On the drive end of a ball screw, a thin M12 x 1 nut must clamp a bearing's inner ring that lies out of its reach, on the far side of a plate; this part carries the force across. Measured from the ring's end face, which spans 12 to 17 mm in diameter, the plate's 18 mm hole runs from 0.5 to 9 mm and then opens into a recess for the nut. The screw's journal is 12 mm, and its thread runs from 8 to 17 mm. The nut is 6 mm high and must neither touch the recess floor nor stand beyond the thread. Tightened to 6 N m, it presses with 2.5 kN, and the whole stack turns at up to 1,000 rpm. One goes into each slide, 100 a year.

The length has a window: over 9 mm, so that the nut clears the recess floor, and under 11 mm, so that it stays on the thread. Ten millimetres leaves 1 mm each way.

The outside is 16 mm, which clears the plate's hole by 1 mm all round and lets bright bar serve as it comes. The 12.2 mm bore slips over the journal.

With 0.3 mm chamfers, each end face is a ring from 12.8 to 15.4 mm, or 58 mm². The clamp force puts 43 N/mm² on it, easy for free-cutting steel, which also stands the nut turning against it.

The faces matter most: if they are not parallel, the nut bends the journal. The sleeve is drilled and parted off, then faced parallel in a collet, and blackened against rust.

CAD program (build123d, mm):

```python
"""Clamp sleeve."""

from build123d import *

EDGE = 0.3  # broken edges
SLEEVE_D, SLEEVE_BORE, SLEEVE_L = 16, 12.2, 10
UP = (Align.CENTER, Align.CENTER, Align.MIN)

with BuildPart() as sleeve:
    Cylinder(SLEEVE_D / 2, SLEEVE_L, align=UP)
    Hole(SLEEVE_BORE / 2)
    chamfer(sleeve.edges().filter_by(GeomType.CIRCLE), EDGE)

result = sleeve.part
```
